- The glossy black face of a reception robot's head, seen from close by and wiped with disinfectant.
- Datum: centre of the head's oval; mm.
- Seat: a recess in the white front shell, about 1 deep. Its floor is part of a sphere of radius 1,198, highest 22 above the datum. Its outline is an oval reaching 124 to each side, 83 up and 71 down.
- Eyes: two round lamps of 62 at x ±51, 39 up, enter from behind. Their flanges, 68 across, are bonded to the face's back.
- Neck: a post passes through the shell's window, 84 wide, from 7 below the datum downward.
- A foam strip is bonded across the front, just above the neck.
- No screws may show.
- 1,000 a year.

The seat is domed, so a flat sheet would have to be forced onto it and would pull at its bond. I mould the face to the dome: an outer sphere of radius 1,200 and an even 2 mm wall. Polycarbonate takes the knocks of a public room, and a polished tool gives the gloss without paint. Its resistance to the disinfectant is to be tested.

In a recess 1 deep, the 2 mm wall stands 1 mm proud, so the black edge reads as a clean line; I round it to 0.8. The outline is set in by 0.1 and more from the recess, and thin tape holds it.

The eye holes are 62.5, a quarter millimetre round each lamp. Between them 39.5 mm remain, room for both flanges. The neck's opening is 84 wide with R6 corners and runs out through the lower edge. The part then has no thin bridge under the neck. It is gated at the brow, and the tool parts along its back.

CAD program (build123d, mm):

```python
"""Face plate."""

import math
from build123d import *

HEAD_OVAL = (129, 88, 76, 2.5, 3)  # half width, up, down, fullness above and below
FACE_CROWN = 21
FACE_R = 1200
FACE_T = 2
FACE_RIM = 5
FACE_Y = 22
EYE_X = 51
EYE_Y = 39
EYE_D = 62
NECK_WINDOW = (84, -67, -7)  # width, bottom, top
SIDES = (-1, 1)


def sin(degrees):
    return math.sin(math.radians(degrees))


def cos(degrees):
    return math.cos(math.radians(degrees))


def oval(shape, inset=0.0, z=0.0, size=1.0):
    """A full oval outline (half width, up, down, fullness above and below), set in, scaled and laid at z."""
    points, steps, lower = [], [0.0], shape[2] / shape[1]
    for k in range(40):
        steps.append(steps[-1] + (1 if 10 <= k < 30 else round(lower + (1 - lower) * abs(cos(9 * k + 4.5)), 1)))
        c, s = sin(9 * k), -cos(9 * k)
        high, power = (shape[1], shape[3]) if s > 0 else (shape[2], shape[4])
        reach = (abs(c) ** power + abs(s) ** power) ** (-1 / power)
        points.append(Vector((shape[0] - inset) * reach * c * size, (high - inset) * reach * s * size, z))
    line = Edge.make_spline(points, periodic=True, parameters=steps)
    return Wire([line.trim(0, 0.5), line.trim(0.5, 1)])


def drum(shape, *rows):
    """A straight loft through ovals (inset, z)."""
    return Solid.make_loft([oval(shape, inset, z) for inset, z in rows], ruled=True)


def sphere(below):
    """The sphere of the face, less so much, with its seam and poles away from the head."""
    return Location((0, FACE_Y, FACE_CROWN - FACE_R), (0, 90, 0)) * Solid.make_sphere(FACE_R - below)


width, _, top = NECK_WINDOW
with BuildPart() as face:
    add(drum(HEAD_OVAL, (FACE_RIM + 0.1, 8), (FACE_RIM + 0.4, FACE_CROWN + 1)) & sphere(0))
    fillet(face.edges().filter_by(lambda e: e.bounding_box().min.Z > 10), 0.8)
    add(sphere(FACE_T), mode=Mode.SUBTRACT)
    with BuildSketch():
        with Locations(*[(side * EYE_X, EYE_Y) for side in SIDES]):
            Circle(EYE_D / 2 + 0.25)
        with Locations((0, top)):
            RectangleRounded(width, HEAD_OVAL[2], 6, align=(Align.CENTER, Align.MAX))  # for the neck
    extrude(amount=FACE_CROWN + 1, mode=Mode.SUBTRACT)

result = face.part
```
